Dust-laden air has to pass from a slot in a robot vacuum's floor to the inlet of its dust bin, and this part is the duct between them. Take the middle of the slot, on the floor's upper face, as the datum.

The slot is 59.5 mm wide and 10.6 long. The bin well's underside slopes at 45 degrees, falling toward the rear, and lies 19.5 mm above the datum. Its inlet, 60 by 11.6 mm measured on the slope, is centred 5.5 mm behind the datum. A foam ring, 68 by 19 mm outside and 60 by 11.6 inside, seals this joint and must be squeezed to 1.4 mm.

Ribs on the floor, 3 mm high, stand 31.7 mm to each side, 7.1 mm ahead and 8.5 mm behind. Three screw bosses, 5.2 mm across and 4.6 high, are centred 11.8 mm behind, one in the middle and one 31.3 mm to each side. Suction is about 1 kPa, and grit and hair pass through. 20,000 a year are wanted.

I want a straight bore with little to catch hair. Leaning the duct 20 degrees to the rear brings its mouth to within about 1 mm of the inlet's middle, so only a small step remains there. At that lean a bore 10 mm deep cuts the floor at about 10.8 mm, just over the slot's length, so no edge faces the flow.

It is moulded in ABS and drawn along its own axis, so the bore needs only 0.6 degrees of draft and no side action. The walls are 1.5 mm, ample for 1 kPa.

The top ends in a 1.5 mm flange, cut parallel to the 45 degree face and 1.4 mm from it. It is 68 mm wide and 18.1 mm along the slope. If the foam ring is centred 5.5 mm behind the datum, like the inlet, 1.6 mm of it is bare at the rear edge, and at the front 1.1 mm of it hangs over the bore, where hair can catch. So the ring must be glued on 1.2 mm further up the slope, in line with the bore.

Square to the bore the flange is 16.4 mm deep, and its rear edge clears the screw bosses by 0.3 mm. At 17 mm the gap would be only 0.06 mm. Moulding scatter can use that up, and the flange would then ride on the bosses and lift the foot. The 16.4 mm leave under 0.5 mm of the moved ring bare at each end. The foot is cut level and stands between the ribs. The foam presses it down, so it needs no screws.

The part in build123d (millimetres):

```python
"""Riser. From the slot up to the bin's inlet, along its own z"""

from math import atan2, cos, radians, sin, sqrt, tan
from build123d import *

WALL = 2.4
RIB_DRAFT = 0.6
BELLY = 9
FLOOR = BELLY + WALL
SLOT_Y, SLOT_W, SLOT_L = -19.3, 59.5, 10.6
SLOPE = 15
INLET_Y = -13.8
INLET_W = 60
GASKET_GAP = 1.4
RISER_LEAN = 20


def drawn_in(points, inset, axis=False):
    """Corners (x, y) or (x, y, radius) of the outline that lies inset within these. With axis, an edge on x = 0 stays there."""
    p = [Vector(q[0], q[1]) for q in points]
    hand = 1 if sum(a.cross(b).Z for a, b in zip(p, p[1:] + p[:1])) > 0 else -1
    corners = []
    for k, corner in enumerate(points):
        before, here, after = p[k - 1], p[k], p[(k + 1) % len(p)]
        a, b = (here - before).normalized(), (after - here).normalized()
        da, db = (0 if axis and here.X == other.X == 0 else hand * inset for other in (before, after))
        turn = atan2(a.cross(b).Z, a.dot(b))
        moved = here + (b * da - a * db) / sin(turn)
        corners.append((moved.X, moved.Y, max(corner[2] - hand * inset * (1 if turn > 0 else -1), 0.2) if len(corner) > 2 and corner[2] else 0))
    return corners


def outline(points, inset=0.0, axis=False):
    """A sketch through corners (x, y) or (x, y, radius), drawn in by inset."""
    p, arcs = [Vector(q[0], q[1]) for q in points], []
    for k, (x, y, r) in enumerate(drawn_in(points, inset, axis)):
        a, b, here = (p[k] - p[k - 1]).normalized(), (p[(k + 1) % len(p)] - p[k]).normalized(), Vector(x, y)
        turn = atan2(a.cross(b).Z, a.dot(b))
        reach = r * tan(abs(turn) / 2)
        arcs.append((here - a * reach, here + (b - a).normalized() * r * (1 / cos(turn / 2) - 1), here + b * reach))
    edges = []
    for arc, following in zip(arcs, arcs[1:] + arcs[:1]):
        if (arc[2] - arc[0]).length > 1e-6:
            edges.append(Edge.make_three_point_arc(*arc))
        if (following[0] - arc[2]).length > 1e-6:
            edges.append(Edge.make_line(arc[2], following[0]))
    return Face(Wire(edges))


def rect(w, l, x=0, y=0, r=0):
    return [(x + i * w / 2, y + j * l / 2, r) for i, j in ((-1, -1), (1, -1), (1, 1), (-1, 1))]


def prism(points, z0, z1, draft=RIB_DRAFT, inset=0.0):
    """A drafted extrusion: full size at z0, narrower toward z1 (wider, if the draft is negative)."""
    if not draft:
        return Solid.extrude(outline(points, inset).moved(Pos(0, 0, z0)), (0, 0, z1 - z0))
    ends = ((z0, inset), (z1, inset + abs(z1 - z0) * tan(radians(draft))))
    return Solid.make_loft([outline(points, i).outer_wire().moved(Pos(0, 0, z)) for z, i in ends], ruled=True)


def slope_frame(lift):
    """Over the bin's inlet, so far above the inner face of the well's 45 degree wall, which lies WALL above its underside."""
    return Pos(0, INLET_Y, SLOPE - INLET_Y + lift * sqrt(2)) * Rot(-45, 0, 0)


RISER = Pos(0, SLOT_Y, FLOOR) * Rot(-RISER_LEAN, 0, 0)


def riser_layer(low, high):
    """In the riser's frame: the layer between two planes parallel to the well's sloped face."""
    return RISER.inverse() * slope_frame(0) * prism(rect(120, 120), low, high, 0)


def riser_duct(grow):
    return prism(rect(SLOT_W, SLOT_L - 0.6, r=1), -6, 26, -RIB_DRAFT, -grow).cut(RISER.inverse() * prism(rect(120, 120), -20, FLOOR, 0))


face = -WALL - GASKET_GAP
with BuildPart() as riser:
    add(riser_duct(1.5) & riser_layer(-40, face))
    add(prism(rect(INLET_W + 8, 16.4, r=2), 0, 30, 0) & riser_layer(face - 1.5, face))  # its rear edge clears the floor's screw bosses by 0.3
    add(prism(rect(SLOT_W, SLOT_L - 0.6, r=1), -6, 26, -RIB_DRAFT), mode=Mode.SUBTRACT)

result = riser.part
```
